This is the visible upper half of a mower's weathertight body; it faces sun and rain. x runs forward from the wheel axle, z up.

- Tub: meets the deck's flat face at z 144, with a 3.8 mm seal cord in a groove close round x -88 to 372, y ±108; 14 screws 11 mm outside these lines; guide pins of 6 at x -8, y ±119.
- Dial shaft at x -8: 16.4 thick at z 146, 14.5 at z 240, with a 14 × 2 O-ring. Forcing the dial pushes its foot sideways with 67 N, and its gear must stay in mesh.
- Stop frame: screws at x 52 and 122, y ±56. Nose: x 338, y ±27. Each screw enters a boss of 6 with a 6 × 1.5 O-ring.
- Stop sensors: y ±9.7 at x 90.5, to z 244.8.
- Lids: seat at z 238, falling from x 150 to z 181 at x 380; rear hinge of 3 at x -43.5, z 244.
- Panel board: 136 × 68, x 146, top z 228.5; keys of 11 at x 172 and 196, y ±14; lamps at x 155.
- Switch: 20 mm hole, x 242.
- Dial's ball plunger: 5 × 6, pressed in from above at x -23.5, y 0, its flange on z 248.6.
- Lid magnets: 8 × 3, at x 150, y 54 and x 15, y -42, tops at z 241.6.
- Rain electrodes: two pins of 3 at x 64.5 and 71.5, y -83, heads on z 223.5.
- Vent: membrane of 12 over a 5 mm hole at x 15, y 42.

20,000 a year.

Colour and toughness in sunlight call for ASA, moulded in 3 mm walls. The deck parts at its sealing face and narrows upward, so it draws without slides except for a pin at each rear hinge.

The dial's shaft sets the hardest task. Its tube hangs 89 mm below the skin, and 67 N at its foot would tilt it out of mesh. Three ribs, 2.3 mm thick and 50 mm deep at the tube, brace it to both sides and the tail. The tube's bore tapers with the shaft, and a gland of 17.8 mm on top takes the O-ring.

Water is kept out at each opening in its own way. Where screws pass up into frame and nose, cups 2.5 mm deep hold O-rings. The stop sensors sit in closed turrets, so they need no hole. Under the switch the skin is thinned to 2 mm for its sprung wings.

Bosses below carry the panel board on six screws. Small cups on top take magnets that hold the lids shut.

CAD program (build123d, mm):

```python
"""Deck."""

import functools
import math
from build123d import *

WALL = 3.0
DRAFT = 0.6  # bosses, ribs and bores
SIDES = (1, -1)
BIG_CLEAR = 3.9
SMALL_PILOT = 2.3
SMALL_CLEAR = 3.3
SMALL_BOSS = 6.0
BODY_X, BODY_Y, BODY_CORNER, SEAM_Z = (-88.0, 372.0), 108.0, 24.0, 144.0
FLANGE_W = 7.0
EAR = 11.0
BODY_SCREWS = [(x, s * (BODY_Y + EAR)) for x in (-55.0, 45.0, 150.0, 250.0, 345.0) for s in SIDES] + [(x, s * y) for x, y in ((BODY_X[0] - EAR, 64.0), (BODY_X[1] + EAR, 45.0)) for s in SIDES]
SPINE_Z = 238.0
SPINE_LINE = [(150.0, SPINE_Z), (200.0, 231.0), (260.0, 218.0), (322.0, 201.0), (380.0, 181.0)]  # the lids' seat, in (x, z)
DECK = [
    [(-88, 0, 140), (-88, 108, 140), (-30, 108, 140), (60, 108, 140), (150, 108, 140), (215, 108, 140), (270, 108, 140), (320, 108, 140), (372, 108, 140), (372, 0, 140)],
    [(-86, 0, 178), (-86, 106, 178), (-30, 105, 204), (60, 105, 211), (150, 105, 206), (215, 105, 201), (270, 104, 192), (320, 104, 179), (370, 102, 160), (370, 0, 172)],
    [(-57, 0, 220), (-57, 73, 220), (-20, 73, 224), (60, 74, 226), (150, 73, 224), (215, 71, 219), (270, 67, 209), (320, 60, 196), (359, 47, 181), (360, 0, 180)],
    [(-53, 0, 250), (-53, 70, 250), (-20, 71, 250), (60, 72, 250), (150, 71, 250), (215, 69, 250), (268, 65, 250), (318, 58, 250), (356, 45, 250), (357, 0, 250)],
]
FIELDS = [
    [(160, 64, 232), (212, 64, 227), (196, 94, 214), (150, 96, 216)],
    [(218, 64, 225), (265, 62, 215), (254, 86, 207), (207, 91, 213)],
    [(271, 60, 213), (308, 56, 203), (304, 75, 198), (264, 79, 207)],
]
BUTTRESS = [(84, 66, 237), (122, 66, 236), (102, 99, 217), (96, 99, 217)]
BUTTRESS_RIB = 3.6, 2.0  # along its rear edge: width and height
FLUTES, FLUTE_PITCH, FLUTE_AT = 11, 4.4, (359.8, 0.0, 187.5)  # in the deck's edge, under the nose
RAIN_AT, RAIN_PITCH, RAIN_Z = (68.0, -83.0), 7.0, 223.5
ELECTRODES = [(RAIN_AT[0] + s * RAIN_PITCH / 2, RAIN_AT[1], RAIN_Z) for s in SIDES]
CONSOLE_X, CONSOLE_Y = (140.0, 222.0), 44.0
KEYS = [(x, y) for x in (172.0, 196.0) for y in (-14.0, 14.0)]
LAMPS = [(155.0, y) for y in (-12.0, 0.0, 12.0)]
KEY_D = 11.0
LAMP_D = 3.0
SWITCH_AT = (242.0, 0.0, 226.0)
SWITCH_PANEL = 2.0
VENT_AT = (15.0, 42.0)
VENT_D = 5.0
CUP_BORE = 8.4
CUP_DEPTH = 2.5
CATCHES = [(150.0, 54.0), (15.0, -42.0)]
CATCH_Z = SPINE_Z + 3.6
MAGNET = (8.0, 3.0)
FRAME_SCREWS = [(x, s * 56.0) for x in (52.0, 122.0) for s in SIDES]
NOSE_SCREWS, NOSE_FOOT = [(338.0, s * 27.0) for s in SIDES], 197.2
REAR_HINGE = (-43.5, 244.0)
HINGE_PIN = 3.0
REAR_LUG_Y = (51.0, 56.0)
BAR_X = (72.0, 109.0)
BAR_MID = sum(BAR_X) / 2
TURRET_Y, TURRET_Z = 9.7, 246.3  # two turrets of the deck hold the Hall sensors that the bar's magnet passes
NOSE_FADE = (365.0, 410.0)
DISC_X = 178.0
MODULE = 2.0
PINION_TEETH = 30
IDLER_TEETH = 48
CAM_TEETH = 60
IDLER_X = DISC_X - MODULE * (CAM_TEETH + IDLER_TEETH) / 2
DIAL_X = IDLER_X - MODULE * (IDLER_TEETH + PINION_TEETH) / 2
CAM_STEP, STEPS, DIAL_R, DIAL_Z, TUBE_END = 36.0, 5, 25.0, SPINE_Z + 2.4, 146.0
DIAL_STEP = CAM_STEP * CAM_TEETH / PINION_TEETH
TUBE_D, TUBE_RIB_T, TUBE_RIB_REACH, TUBE_RIB_Z = 21.0, 2.3, 75.0, (185.0, 225.0)  # the pinion's tube; its ribs at their root, their reach, and their lower edge at the tube and at that reach
DIAL_GLAND, DIAL_ROOF = (17.8, 2.5), 9.5  # for an O-ring 14 x 2 round the shaft: diameter and depth; the dial's inside height
DETENT_R = 15.5
DETENT_Z = DIAL_Z + DIAL_ROOF - 1.3
GUIDE_PINS, GUIDE_PIN = [(DIAL_X, s * (BODY_Y + EAR)) for s in SIDES], (6.0, 14.0)  # they place the deck before the pinion meets the idler: diameter and height
BOARD_T = 1.6
PANEL_AT = (146.0, 0.0, 226.9)
PANEL_HOLES = [(x, y) for x in (-40.0, 1.0, 60.0) for y in (-28.0, 28.0)]


def chain(points, marks, closed=False, smooth=()):
    """Poles of cubic arcs through the points. A mark is None where the line runs on smoothly, 0 at a sharp corner, or the size of a blend (a pair: on the sides, and on the nose)."""
    n = len(points)
    marks = [m[0] + (m[1] - m[0]) * min(max((p.X - NOSE_FADE[0]) / (NOSE_FADE[1] - NOSE_FADE[0]), 0), 1) if isinstance(m, tuple) else m for m, p in zip(marks, points)]
    spans = [(i, (i + 1) % n) for i in range(n if closed else n - 1)]

    def way(i):
        if marks[i] is not None and i not in smooth and n - i not in smooth:
            return None
        a, b = points[i] - points[i - 1], points[(i + 1) % n] - points[i]
        return (a.normalized() * b.length + b.normalized() * a.length).normalized()

    def part_of(c, t0, t1):
        def blossom(*ts):
            row = c
            for t in ts:
                row = [a + (b - a) * t for a, b in zip(row, row[1:])]
            return row[0]
        return [blossom(t0, t0, t0), blossom(t0, t0, t1), blossom(t0, t1, t1), blossom(t1, t1, t1)]

    arcs = []
    for i, j in spans:
        chord = points[j] - points[i]
        line, u, v = chord.normalized(), way(i), way(j)
        u, v = (w if w is not None else line if o is None else line * 2 * line.dot(o) - o for w, o in ((u, v), (v, u)))
        arc = [points[i], points[i] + u * chord.length / 3, points[j] - v * chord.length / 3, points[j]]
        arcs.append(part_of(arc, min((marks[i] or 0) / chord.length, 0.4), 1 - min((marks[j] or 0) / chord.length, 0.4)))
    poles = [arcs[0][0]]
    for k, (_, j) in enumerate(spans):
        poles += arcs[k][1:]
        if marks[j]:
            a, b = arcs[k][3], arcs[(k + 1) % len(arcs)][0]
            poles += [a + (points[j] - a) * 2 / 3, b + (points[j] - b) * 2 / 3, b]
    return poles


def both_sides(half):
    """The closed line of which this is the left half."""
    half = [Vector(p) for p in half]
    return half + [Vector(p.X, -p.Y, p.Z) for p in half[-2:0:-1]]


def inset(rows, wall):
    """The net of points that lies a wall's thickness inside this one."""
    n, out = len(rows[0]), []
    for i, row in enumerate(rows):
        out.append([])
        for j, p in enumerate(row):
            ups = [(rows[k][j] - p) * (k - i) for k in (i - 1, i + 1) if 0 <= k < len(rows)]
            normals = [a.cross(b).normalized() for a in (p - row[j - 1], row[(j + 1) % n] - p) for b in ups]
            shift = Vector()
            for _ in range(25):
                shift += sum((m * (wall - shift.dot(m)) for m in normals), Vector()) / len(normals)
            out[-1].append(p + shift)
    return out


def level(row, z, grow=0.0):
    """The row laid flat at height z, and widened by grow."""
    n = len(row)
    sides = [Vector(row[j - 1].Y - row[(j + 1) % n].Y, row[(j + 1) % n].X - row[j - 1].X).normalized() for j in range(n)]
    return [Vector(p.X, p.Y, z) + s * grow for p, s in zip(row, sides)]


def skin(rows, round_marks, row_marks, blends=True, run_out=(0, ())):
    """A solid whose surface runs through a net of closed rows; the first and the last row are flat. run_out: the row from which these corners are smooth."""
    round_marks, row_marks = ([m if blends or m is None else 0 for m in marks] for marks in (round_marks + round_marks[-2:0:-1], row_marks))
    net = [chain(column, row_marks) for column in zip(*(chain(row, round_marks, True, run_out[1] * (k >= run_out[0])) for k, row in enumerate(rows)))]
    faces = [Face.make_bezier_surface([column[j:j + 4] for column in net[i:i + 4]]) for i in range(0, len(net) - 1, 3) for j in range(0, len(net[0]) - 1, 3)]
    caps = [Face(Wire([Edge.make_bezier(*(column[end] for column in net[i:i + 4])) for i in range(0, len(net) - 1, 3)])) for end in (0, -1)]
    return Solid(Shell(faces + caps))


def side_prism(points, half_width=400.0, smooth=()):
    """An outline in (x, z), drawn out to both sides; the corners numbered in smooth are given as (number, radius)."""
    with BuildPart() as prism:
        with BuildSketch(Plane.XZ) as outline:
            Polygon(*points, align=None)
            for k, radius in smooth:
                fillet(outline.vertices().sort_by_distance((*points[k], 0))[0], radius)
        extrude(amount=half_width, both=True)
    return prism.part


def slope(length, degrees=DRAFT):
    return abs(length) * math.tan(math.radians(degrees))


def turned(*points):
    """A solid of revolution about z, from its (radius, z) outline."""
    with BuildPart() as solid:
        with BuildSketch(Plane.XZ):
            Polygon(*points, align=None)
        revolve(axis=Axis.Z)
    return solid.part


def peg(d, root, tip, draft=DRAFT):
    """A drafted boss or core, d across at its tip."""
    return turned((0, root), (d / 2 + slope(tip - root, draft), root), (d / 2, tip), (0, tip))


def bore(d, mouth, end, lead=0.4):
    """A plain hole with a lead-in at its mouth."""
    way = math.copysign(lead, end - mouth)
    return turned((0, mouth), (d / 2 + lead, mouth), (d / 2, mouth + way), (d / 2, end), (0, end))


def block(xs, ys, root, tip, corner=0.0, draft=1.0):
    """A drafted block, of the given size at its root."""
    with BuildPart() as solid:
        for z, less in ((root, 0), (tip, slope(tip - root, draft))):
            with BuildSketch(Plane.XY.offset(z)), Locations((sum(xs) / 2, sum(ys) / 2)):
                size = abs(xs[1] - xs[0]) - 2 * less, abs(ys[1] - ys[0]) - 2 * less
                RectangleRounded(*size, max(corner - less, 0.2)) if corner else Rectangle(*size)
        loft(ruled=True)
    return solid.part


def span(half, middle=0.0):
    return middle - half, middle + half


def wider(ends, by):
    return ends[0] - by, ends[1] + by


def across(x, z, side=1):
    """A place whose z axis points sideways, to the left or the right."""
    return Plane((x, 0, z), x_dir=(side, 0, 0), z_dir=(0, side, 0)).location


def at_each(spots, shape):
    return [shape.moved(spot if isinstance(spot, Location) else Location(spot)) for spot in spots]


def holes_of(at, holes):
    return [(at[0] + x, at[1] + y) for x, y in holes]


def under_spine(drop=0.0):
    """All that lies under the lids' seat, which steps down just ahead of the rear hinge."""
    line = [(-200, SPINE_Z - 3), (REAR_HINGE[0] + 8 + drop, SPINE_Z - 3), (REAR_HINGE[0] + 11 + drop, SPINE_Z), *SPINE_LINE]
    return side_prism([(x, z - drop) for x, z in line] + [(600, line[-1][1] - drop), (600, 0), (-200, 0)])


def spine_z(x):
    (x0, z0), (x1, z1) = next(pair for pair in zip(SPINE_LINE, SPINE_LINE[1:]) if x <= pair[1][0])
    return min(z0 + (z1 - z0) * (x - x0) / (x1 - x0), SPINE_Z)


def field(corners, wall):
    """A raised field of the left shelf, drafted down into the deck; with a wall, its hollow."""
    points = [Vector(p) for p in corners]
    top = Plane(sum(points, Vector()) / 4, z_dir=(points[3] - points[1]).cross(points[2] - points[0]) * -1)
    with BuildPart() as raised:
        for z, grow in ((170, 5), (240, 0)):
            with BuildSketch(Plane.XY.offset(z)) as outline:
                Polygon(*[(p.X, p.Y) for p in points], align=None)
                offset(amount=grow - wall - 0.6, kind=Kind.INTERSECTION)
        loft(ruled=True)
        split(bisect_by=top.offset(-wall), keep=Keep.BOTTOM)
        if not wall:
            fillet(raised.edges().filter_by(lambda e: e.center().Z > 171), 1.8)
    return raised.part


def buttress_rib():
    (width, height), head, foot = BUTTRESS_RIB, Vector(BUTTRESS[0]), Vector(BUTTRESS[-1])
    with BuildPart() as rib:
        with BuildSketch(Plane(head + Vector(width / 2 + 1, 0, 0), x_dir=(1, 0, 0), z_dir=(0, -1, 0))):
            Trapezoid(width + 1, 2 * height, 80)
        extrude(amount=(foot - head).length - 2, dir=foot - head)
    return rib.part


def deck_body(wall):
    rows = [both_sides(row) for row in DECK]
    if wall:
        rows = inset(rows, wall)
        rows[0], rows[-1] = level(rows[0], 135), level(rows[-1], 250)
    fields = [field(corners, wall) for corners in (*FIELDS, BUTTRESS)] + ([] if wall else [buttress_rib()])
    with BuildPart() as body:
        add(skin(rows, [None, BODY_CORNER - 4 - wall, None, None, None, None, None, None, 14 - wall, None], [0, 0 if wall else 4, 0, 0]))
        add([*fields, *(raised.mirror(Plane.XZ) for raised in fields), block(span(8.6 - wall, RAIN_AT[0]), span(5.2 - wall * 0.8, RAIN_AT[1]), 210, RAIN_Z - wall, 5 - wall, 2)])
        add(under_spine(wall), mode=Mode.INTERSECT)
        add([block(wider(CONSOLE_X, 1 - wall), span(CONSOLE_Y + 1 - wall), 190, SPINE_Z - wall, 8 - wall), block(span(22 - wall, SWITCH_AT[0] - 4), span(19 - wall), 190, SWITCH_AT[2] - min(wall, SWITCH_PANEL), 8 - wall)])
    return body.part


@functools.cache
def flange(z):
    """The flange that tub and deck share, with an ear for each screw and guide pin."""
    with BuildPart() as rim:
        with BuildSketch(Plane.XY.offset(z)):
            with Locations((sum(BODY_X) / 2, 0)):
                RectangleRounded(BODY_X[1] - BODY_X[0] + 2 * FLANGE_W, 2 * (BODY_Y + FLANGE_W), BODY_CORNER + FLANGE_W)
            with Locations(*[Location((x, y - math.copysign(EAR / 2, y)), 90) if abs(y) > BODY_Y else Location((x - math.copysign(EAR / 2, x), y)) for x, y in (*BODY_SCREWS, *GUIDE_PINS)]):
                SlotCenterToCenter(EAR, 10)
        extrude(amount=WALL)
    return rim.part


SEALED_FEET = [*((x, y, SPINE_Z) for x, y in FRAME_SCREWS), *((x, y, NOSE_FOOT) for x, y in NOSE_SCREWS)]


def tube_ribs():
    """They brace the pinion's tube against the deck's sides and tail, so that the teeth stay in mesh."""
    (foot, end), under = TUBE_RIB_Z, SPINE_Z - WALL
    with BuildPart() as ribs:
        with PolarLocations(0, 3, 90, 270):
            add(block((0, TUBE_RIB_REACH + WALL), span(TUBE_RIB_T / 2), under + 1, foot - 1, draft=DRAFT))
        add(turned((0, foot), (TUBE_D / 2, foot), (TUBE_RIB_REACH, end), (TUBE_RIB_REACH, SPINE_Z), (0, SPINE_Z)), mode=Mode.INTERSECT)
    return ribs.part.moved(Location((DIAL_X, 0)))


@functools.cache
def make_deck():
    under, panel_top, gland_top = SPINE_Z - WALL, PANEL_AT[2] + BOARD_T, DIAL_Z - 0.3
    turrets, detent = [(BAR_MID, s * TURRET_Y) for s in SIDES], [(DIAL_X - DETENT_R, 0)]
    with BuildPart() as deck:
        add(deck_body(0))
        split(bisect_by=Plane.XY.offset(SEAM_Z), keep=Keep.TOP)
        add(flange(SEAM_Z))
        add(at_each(SEALED_FEET, peg(CUP_BORE + 3, -2 * WALL, CUP_DEPTH)))  # cups for the O-rings
        add(deck_body(WALL) - tube_ribs(), mode=Mode.SUBTRACT)
        # tube of the pinion with its gland, boss of the dial's detent, turrets of the stop sensors, lugs of the rear hinge, bosses of the panel board, seats for the nose's screws, cups for the magnets
        add([*at_each([(DIAL_X, 0)], peg(TUBE_D, under + 1, TUBE_END)), *at_each([(DIAL_X, 0)], peg(23, SPINE_Z - 1, gland_top)), *at_each(detent, peg(8.5, SPINE_Z - 1, DETENT_Z)),
             *at_each(turrets, block(span(4.2), span(2.95), SPINE_Z - 1, TURRET_Z, 1.5)),
             *(hinge_lug(REAR_HINGE, [s * y for y in REAR_LUG_Y], under - 2, 3.5) for s in SIDES),
             *at_each(holes_of(PANEL_AT, PANEL_HOLES), peg(SMALL_BOSS, under + 1, panel_top)), *at_each(NOSE_SCREWS, peg(7, nose_seat() + 2.8, nose_seat())),
             *at_each(CATCHES, peg(MAGNET[0] + 3.5, SPINE_Z - 2, CATCH_Z))])
        add([*at_each(SEALED_FEET, bore(CUP_BORE, CUP_DEPTH, 0)), *at_each(CATCHES, peg(MAGNET[0] + 0.1, CATCH_Z, CATCH_Z - MAGNET[1])), *at_each([(DIAL_X, 0)], bore(DIAL_GLAND[0], gland_top, gland_top - DIAL_GLAND[1])),
             *at_each(detent, bore(4.92, DETENT_Z, DETENT_Z - 5.5, 0.3)), *at_each(detent, peg(3.6, DETENT_Z - 5, SPINE_Z)), *at_each(turrets, block(span(2.7), span(1.5), under, TURRET_Z - 1.5, 0.5)),
             *at_each(GUIDE_PINS, bore(GUIDE_PIN[0] + 0.4, SEAM_Z, SEAM_Z + WALL))], mode=Mode.SUBTRACT)
        with Locations(FLUTE_AT), GridLocations(0, FLUTE_PITCH, 1, FLUTES):
            Box(1.6, 1.8, 5, mode=Mode.SUBTRACT)
        add([*at_each([(DIAL_X, 0)], peg(14.9, TUBE_END, SPINE_Z)), *(hinge_hole(REAR_HINGE, s, REAR_LUG_Y[0] - 1, HINGE_PIN - 0.1) for s in SIDES),
             *at_each(BODY_SCREWS, bore(BIG_CLEAR, SEAM_Z + WALL, SEAM_Z, 0.2)), *at_each(holes_of(PANEL_AT, PANEL_HOLES), bore(SMALL_PILOT, panel_top, SPINE_Z - 1.1)),
             *at_each(NOSE_SCREWS, bore(SMALL_CLEAR, nose_seat(), NOSE_FOOT, 0.1)), *at_each(FRAME_SCREWS, bore(SMALL_CLEAR, under, SPINE_Z, 0.2)),
             *at_each(KEYS, bore(KEY_D + 0.6, SPINE_Z, under, 0.2)), *at_each(LAMPS, bore(LAMP_D + 0.1, SPINE_Z, under, 0.2)), *at_each([SWITCH_AT], bore(20, 0, -SWITCH_PANEL, 0.2)),
             *at_each(ELECTRODES, bore(ELECTRODE[0] + 0.1, 0, -WALL, 0.2)), *at_each([VENT_AT], bore(VENT_D, SPINE_Z, under, 0.2))], mode=Mode.SUBTRACT)
        with Locations((DIAL_X, 0, SPINE_Z)), PolarLocations(DIAL_R + 3.5, STEPS, -DIAL_STEP * (STEPS - 1) / 2, DIAL_STEP * STEPS):  # a tick for each height
            Box(4, 1.2, 0.8, mode=Mode.SUBTRACT)
    return deck.part


def nose_seat():
    return round(spine_z(NOSE_SCREWS[0][0]) - WALL - 1.4, 1)


def hinge_lug(hinge, ys, root, radius):
    """A lug round a hinge pin, drafted toward its root."""
    (x, z), way = hinge, math.copysign(1, hinge[1] - root)
    with BuildPart() as lug:
        add(block(span(radius + slope(z - root, 1), x), wider(sorted(ys), slope(z - root, 1)), root, z + way * radius))
        with BuildSketch(Plane.XZ):
            with Locations((x, z)):
                Circle(radius - 0.02)
            with Locations((x, z - way * 20)):
                Rectangle(40, 40)
        extrude(amount=100, both=True, mode=Mode.INTERSECT)
    return lug.part


def hinge_hole(hinge, side, start, d):
    return bore(d, 75, start).moved(across(*hinge, side))


ELECTRODE = 3.0, 11.0, 5.8, 1.6  # shank and its length, head and its height

result = make_deck()
```
